- Job: stiffen a robot's thin floor where the pivot of its rear wheels is bolted on.
- Datum: a point on the floor's upper face, midway between two upright cross walls. x runs across, y forward.
- Floor: 3 mm 5052 aluminium, part of a welded chassis that is coated as a whole.
- Cross walls: their faces are at y = ±67.75.
- Four M8 studs rise 22 mm above the floor at x = ±35, y = 52.25 and -53.75.
- Two pivot feet stand on the part, each 100 wide in x. They cover y = 26.7 to 63.3 and y = -28.2 to -64.8.
- Rubber stops on the floor begin at x = ±93.
- A beam along x, 50 wide in y, rocks on the pivot right above the part. Its underside is 7 mm above the floor when level, and it tips 2° each way.
- Load: the pivot lifts the floor with 511 N at rest; allow double for bumps.
- Indoors, inside a closed base.
- 20 a year.

The floor has to take about 1,020 N through four studs, 255 N each, without flexing round them. A flat plate does this, laser-cut from 4 mm 5052 so that it welds to the floor's own alloy and takes the same coat. Even if the two sheets only lay on each other, bending stiffness would rise by (3³ + 4³) / 3³ = 3.4 times.

- **Outline:** 112 by 134 mm. It reaches 6 mm past the pivot feet on each side, and leaves 0.75 mm to each cross wall, so it drops in between them and the walls roughly place it. It stays 37 mm clear of the rubber stops.
- **Holes:** four of 8.5 mm. The studs are already placed by the floor, so these only need to clear them.
- **Corners:** 6 mm radius.
- **Thickness:** 4 mm leaves 3 mm under the level beam. When the beam tips, 7 - 56 × tan 2° - 4 = 1.0 mm is left at the plate's edge, so the plate can't be much thicker.

There are no bends or threads.

CAD program (CadQuery, mm):

```python
"""Caster doubler. The origin is at the middle of its thickness, 2 mm above the brief's datum."""

import cadquery as cq

DOUBLER, DOUBLER_AT = (112, 134, 4), (216, 369.25)  # size; the plate's middle lies 369.25 behind the robot's (the 216 is not used here)
SWIVEL_Y = -370
PIVOT_STUDS = [(x, y) for x in (-35, 35) for y in (-53, 53)]  # from the pivot


def moved(points, by):
    return [(x + by[0], y + by[1]) for x, y in points]


ROCKER_STUDS = moved(PIVOT_STUDS, (0, SWIVEL_Y))
d = 8.5
points = moved(ROCKER_STUDS, (0, DOUBLER_AT[1]))

plate = (
    cq.Workplane("XY")
    .box(*DOUBLER)
    .edges("|Z")
    .fillet(6)
    .faces(">Z")
    .workplane(origin=(0, 0, 0))
    .pushPoints(points)
    .hole(d)
)

result = plate
```
